Behind each C13 outlet of a power unit run three bare bars of its 230 V supply: line, earth and neutral. This part closes the outlet's rear, keeps the bars at their levels and stops them moving back when a plug goes in. At worst that thrust is the full 100 N with which a plug is pushed.

Measure from the outlet's centre on the panel's front face, y up, z toward the user, in mm:
- Bars 0.8 thick run sideways at y=-4.15, 2.85 and 9.85, from z=-22.1 to -31.1. In the lower row the whole arrangement is turned half round.
- Contact tails lie against the bars within x=±6.5 and end at z=-29.
- The outlet offers four windows, 2.7 wide, at y=±6.3 in its side walls, from z=-19 to -15.5. The walls' inner faces are at x=±11. A groove for entry, from x=8.2 to 11 on each side, ends at z=-15.
- A circuit board begins at z=-38. Neighbouring outlets are 33.3 sideways.

We need 48,000 a year, for air up to 65 °C.

Thrust goes straight into a plate, 21.5 × 26 × 2 mm, lying 0.1 mm behind the bars. Two combs stand on it at x = ±7.9, outside the contact tails. Their slots are 1.0 mm wide for the 0.8 mm bars, and 6 mm deep, so they hold each bar over most of its width.

Four hooks reach forward to the outlet's windows. Their 0.7 mm barbs spring in by about 0.6 mm on the way. Over 12.2 mm of free length and 1.45 mm of root, the strain is 1.5 × 1.45 × 0.6 / 12.2² = 0.9%, which glass-filled PBT stands for a snap made once.

The material is PBT-GF30 V0, since the part touches live copper. The barbs point outward, beyond the plate's edge, so the mould opens in a straight pull with no slides. One part serves both rows, turned half round in the lower one.

The part in FreeCAD (millimetres):

```python
"""C13 back, as it sits in the upper row. x and y are the brief's; z = 0 is the plate's rear face, at the brief's z = -33.2 (BACK_Z)."""

import math

import FreeCAD as App
import Part
from FreeCAD import Vector

C13 = dict(flange=(27, 36.8, 0, 1), proud=5, recess=(23, 31, 6.5, 3), boss=(15.8, 23, 4.5, 1.5),
           pins=[(-2, -7), (2, 0), (-2, 7)], blade=(4, 2), turn=0,  # line, earth, neutral
           arm=12, hook_y=6.3, pocket=(9.2, 5), cores=[(-5.2, 0, 2.4, 6), (5.2, -5.2, 2.4, 2.8), (5.2, 5.2, 2.4, 2.8)],
           flange_cores=(3.6, [(10.2, -15.1), (10.2, 15.1)]))
C13_RISE = 18.5
DRAFT = 0.5
REAR = -22
RIM = 0.5
POLES = (-7, 0, 7)  # the levels of an outlet's contacts; the bars lie 2.85 higher
C13_CONTACT = dict(strip=0.7, wide=4.8, tail=6.9, angle=8.5)  # the leaves stand 0.9 apart and press a blade of 2 with 12 N each
LEAF_GAP = 5
BAR_T = 0.8
BAR_W = 9
BAR_PLAY = 0.1
BAR_Y, BAR_RISE = BAR_PLAY - REAR, C13_RISE + (LEAF_GAP / 2 + 1) * C13_CONTACT["strip"] + BAR_T / 2
BACK_T, BACK_H, COMB_T, COMB_H = 2, 26, 1.4, 6
BACK_Z = -BAR_Y - BAR_W - BAR_PLAY - BACK_T
HOOK_W, HOOK_T, HOOK_BARB, HOOK_NOSE, HOOK_PLAY, HOOK_LEAN = 2.7, 1.3, 0.7, 2.8, 0.1, 0.15
CATCH_Z = -19
HOOK_L = CATCH_Z - BACK_Z


def hook_x(kind):
    return kind["recess"][0] / 2 - RIM - HOOK_PLAY


def rectangle(cx, cy, z, length, width):
    x0, x1 = cx - length / 2, cx + length / 2
    y0, y1 = cy - width / 2, cy + width / 2
    return Part.makePolygon([Vector(x0, y0, z), Vector(x1, y0, z), Vector(x1, y1, z), Vector(x0, y1, z), Vector(x0, y0, z)])


def drafted_block(cx, cy, length, width, height, draft):
    """A block that stands on the plate and narrows upwards by the draft on all four sides."""
    inset = 2 * height * math.tan(math.radians(draft))
    return Part.makeLoft([rectangle(cx, cy, BACK_T, length, width),
                          rectangle(cx, cy, BACK_T + height, length - inset, width - inset)], True, True)


kind = C13
rise = C13_RISE

x, nose = hook_x(kind), HOOK_L + HOOK_NOSE

# hooks
hook_points = [(x - HOOK_LEAN, BACK_T), (x, HOOK_L), (x + HOOK_BARB, HOOK_L), (x + HOOK_BARB, HOOK_L + 0.6), (x - 0.3, nose), (x - HOOK_T + HOOK_LEAN, nose),
               (x - HOOK_T - 2 * HOOK_LEAN, BACK_T)]
hook_profile = Part.makePolygon([Vector(px, -BACK_H / 2, pz) for px, pz in hook_points + hook_points[:1]])
hook_bar = Part.Face(hook_profile).extrude(Vector(0, BACK_H, 0))
hooks = []
for y in (-kind["hook_y"], kind["hook_y"]):
    hook = hook_bar.common(drafted_block(0, y, 3 * x, HOOK_W, nose, DRAFT))
    hooks += [hook, hook.mirror(Vector(0, 0, 0), Vector(1, 0, 0))]

plate_w = 2 * (x - HOOK_LEAN)
plate = Part.makeBox(plate_w, BACK_H, BACK_T, Vector(-plate_w / 2, -BACK_H / 2, 0))
plate = plate.makeFillet(2, [e for e in plate.Edges if abs(e.tangentAt(e.FirstParameter).z) > 0.9])

# combs
slot = BAR_T + 2 * BAR_PLAY
levels = [BAR_RISE - rise + y for y in POLES]
starts = [-(BACK_H - 1) / 2] + [y + slot / 2 for y in levels]
ends = [y - slot / 2 for y in levels] + [(BACK_H - 1) / 2]
combs = [
    drafted_block(cx, (y0 + y1) / 2, COMB_T, y1 - y0, COMB_H, 4 * DRAFT)
    for cx in (-kind["boss"][0] / 2, kind["boss"][0] / 2)
    for y0, y1 in zip(starts, ends)
]

result = plate.multiFuse(hooks + combs).removeSplitter()
Part.show(result)
```
